- Carries an upright riser board and the brackets of two flat-lying PCIe cards in a 1U server. It lifts out by hand with the cards in it.
- Datum (mm): x from mid-body, y rearward from the rack posts, z from the underside.
- Rests on two M3 posts, tops at z 39.6: x 107, y 238 and 343. Cover underside: z 42.2.
- Riser board: faces x 108.4 and 110; M3 holes at y 252 and 269, z 21.2. Keep the support 5 mm off its right face.
- Long bracket, 120 × 18.42: sheet y 378.2–379, from its tab at x 0.1 to its toe at 119.3, middle z 28.4, screw y 388.
- Short bracket, 79.2 × 18.42: sheet y 379.2–380, from its tab at x 177 to its toe at 98.6, middle z 29.3, screw y 389.
- Card connectors face rearward through the brackets.
- Chassis opening: x −1 to 178, above z 19.6; from x −1 to 2 it reaches down to z 18.8, for the long bracket's tab.
- 50,000 a year.

One stamping in 1 mm galvanised steel replaces separate walls and a roof, and needs no joint between them. The roof lies on the posts and ends at z 40.6, 1.6 under the cover. It is cut away over much of both cards.

A leg 29 wide drops to z 15 beside the riser board and takes two 6 mm clinched standoffs, which set the gap.

The brackets overlap between x 98.6 and 119.3. The rear wall is therefore split at x 98 and its left half set 1 mm further in, so that each bracket lies flat on its own wall. Side flanges reach 13 back and hold clinched nuts for the bracket screws. Windows of 86 × 12 and 56 × 12 clear the connectors.

A tab 10 wide, bent down from the roof, ends 0.2 ahead of the long bracket's toe. It holds that toe, which in turn holds the short one; the short bracket goes in first. Six cut-out earthing fingers lie flat in the roof; they must be bent up by 1.6 before they touch the cover.

The part in FreeCAD (millimetres):

```python
"""Riser cage."""

import math

import FreeCAD as App
import Part
from FreeCAD import Vector

DEPTH = 382.2
HEIGHT = 43.2
T = 1.0
THIN = 0.8
REAR = DEPTH - 1.2
SIDES = (-1, 1)
M3_CLEAR = 3.4
STANDOFF_D = 4.2
PCB, BOARD_Z = 1.6, 4
BOARD_TOP = BOARD_Z + PCB
RISER_POSTS = [(107, 238), (107, 343)]
RISER_X = 108.4
RISER_TOP = BOARD_TOP + 34
RISER_SCREWS = [(252, 21.2), (269, 21.2)]
SLOT_SILL = 20
BLANK_L = (120, 79.2)
CARD_Z, CARD_SEAT, SLOT_INSET = (35.4, 22.3), 3.4, (T, 0)  # the left slot is set in, so that the brackets' toes pass each other
BRACKET_Z = (CARD_Z[0] - 7, CARD_Z[1] + 7)  # a bracket's middle lies toward its card's parts
SLOT_ENDS = (RISER_X - CARD_SEAT - 104.9, RISER_X + PCB + CARD_SEAT + 63.6)  # from the fingers' edge to the bracket's tab
TOE_X = [x - s * (length - THIN) for x, s, length in zip(SLOT_ENDS, SIDES, BLANK_L)]
EARTH_FINGERS = [(16, 368), (36, 368), (56, 368), (76, 368), (131, 372), (151, 372)]
X, Z = Vector(1, 0, 0), Vector(0, 0, 1)


def around(middle, size):
    return middle - size / 2, middle + size / 2


def block(x, y, z):
    """A box between limits."""
    return Part.makeBox(x[1] - x[0], y[1] - y[0], z[1] - z[0], Vector(x[0], y[0], z[0]))


def bent(path, width, t=T, r=1):
    """Sheet along its middle line, with an inside radius of r thicknesses at each bend."""
    start, corner, end = [Vector(*p) for p in path]
    a, b = (corner - start).normalize(), (end - corner).normalize()
    half = a.getAngle(b) / 2
    setback = (r + 0.5) * t * math.tan(half)
    inward = (b - a).normalize()
    centre = corner + inward * ((r + 0.5) * t / math.cos(half))
    in_a = (centre - corner + a * setback).normalize()
    in_b = (centre - corner - b * setback).normalize()

    inner, outer = [
        [start + in_a * off, centre - in_a * radius, centre - inward * radius, centre - in_b * radius, end + in_b * off]
        for radius, off in ((r * t, t / 2), ((r + 1) * t, -t / 2))
    ]
    edges = []
    for line, following in ((inner, outer[-1]), (outer[::-1], inner[0])):  # out along one face, back along the other
        edges += [
            Part.LineSegment(line[0], line[1]).toShape(),
            Part.Arc(line[1], line[2], line[3]).toShape(),
            Part.LineSegment(line[3], line[4]).toShape(),
            Part.LineSegment(line[4], following).toShape(),
        ]
    return Part.Face(Part.Wire(edges)).extrude(width)


def holes(points, axis, d, depth=2 * T):
    """Round holes, to a depth on both sides of the points."""
    return [Part.makeCylinder(d / 2, 2 * depth, Vector(*p) - axis * depth, axis) for p in points]


top, spine = RISER_TOP + T / 2, RISER_X + PCB + 6 - T / 2
edge, step, set_in = spine - 1.5 * T, TOE_X[1] - 0.6, REAR - 2 - SLOT_INSET[0]

outline = [(2, set_in), (2, 333), (99, 263), (99, 209), (edge, 209), (edge, 353), (209, 353), (209, REAR - 2), (step, REAR - 2), (step, set_in)]
cage = Part.Face(Part.makePolygon([Vector(x, y, RISER_TOP) for x, y in outline + outline[:1]])).extrude(Z * T)

for s, end, inset, z, window in zip(SIDES, SLOT_ENDS, SLOT_INSET, BRACKET_Z, ((8, 94), (114, 170))):  # a wall for each bracket
    rear, flange, (left, right) = REAR - inset, end - s * T / 2, sorted((step, end - 4 * s))
    wall = bent([(left, rear - 5, top), (left, rear - T / 2, top), (left, rear - T / 2, SLOT_SILL)], X * (right - left))
    tab = bent([(flange, rear + 13, SLOT_SILL), (flange, rear - T / 2, SLOT_SILL), (step, rear - T / 2, SLOT_SILL)], Z * 17.5)
    opening = block(window, around(rear, 4 * T), around(z, 12))
    opening = opening.makeFillet(0.5, [e for e in opening.Edges if abs(e.tangentAt(e.FirstParameter).y) > 0.5])
    cage = cage.fuse(wall).fuse(tab)
    cage = cage.cut(holes([(flange, rear + 8, z)], X, STANDOFF_D)).cut(opening)

cage = cage.cut(block(around(step, 1.2), (set_in - 0.6, REAR), (SLOT_SILL, HEIGHT)))

catch = TOE_X[0] - 10  # a tab holds the long bracket's toe, and that bracket the short one's
cage = cage.cut(block((catch - 1.2, TOE_X[0] + 1.2), (REAR - 19, REAR - 3.2), (RISER_TOP, HEIGHT)))
cage = cage.fuse(bent([(catch, REAR - 2.5, top), (catch, REAR - 5.4, top), (catch, REAR - 3.5, BRACKET_Z[0] - 1.5)], X * (TOE_X[0] - catch)))

y = RISER_SCREWS[1][0] + 6
cage = cage.fuse(bent([(edge - 3, y, top), (spine, y, top), (spine, y, 15)], Vector(0, -29, 0)))  # carries the riser board
cage = cage.cut(holes([(spine, y, z) for y, z in RISER_SCREWS], X, STANDOFF_D))
cage = cage.cut(holes([(x, y, top) for x, y in RISER_POSTS + [(26.5, 338), (91, 282.5), (174.5, 367)]], Z, M3_CLEAR))

# earthing fingers lie flat
finger_slot = (
    Part.makeCylinder(4.6, T)
    .fuse(Part.makeBox(17, 6, T, Vector(0, -3, 0)))
    .cut(Part.makeCylinder(3.4, T))
    .cut(Part.makeBox(17, 3.6, T, Vector(0, -1.8, 0)))
    .rotated(Vector(0, 0, 0), Z, -45)
)
for x, y in EARTH_FINGERS:
    cage = cage.cut(finger_slot.translated(Vector(x, y, RISER_TOP)))

result = cage.removeSplitter()
Part.show(result)
```
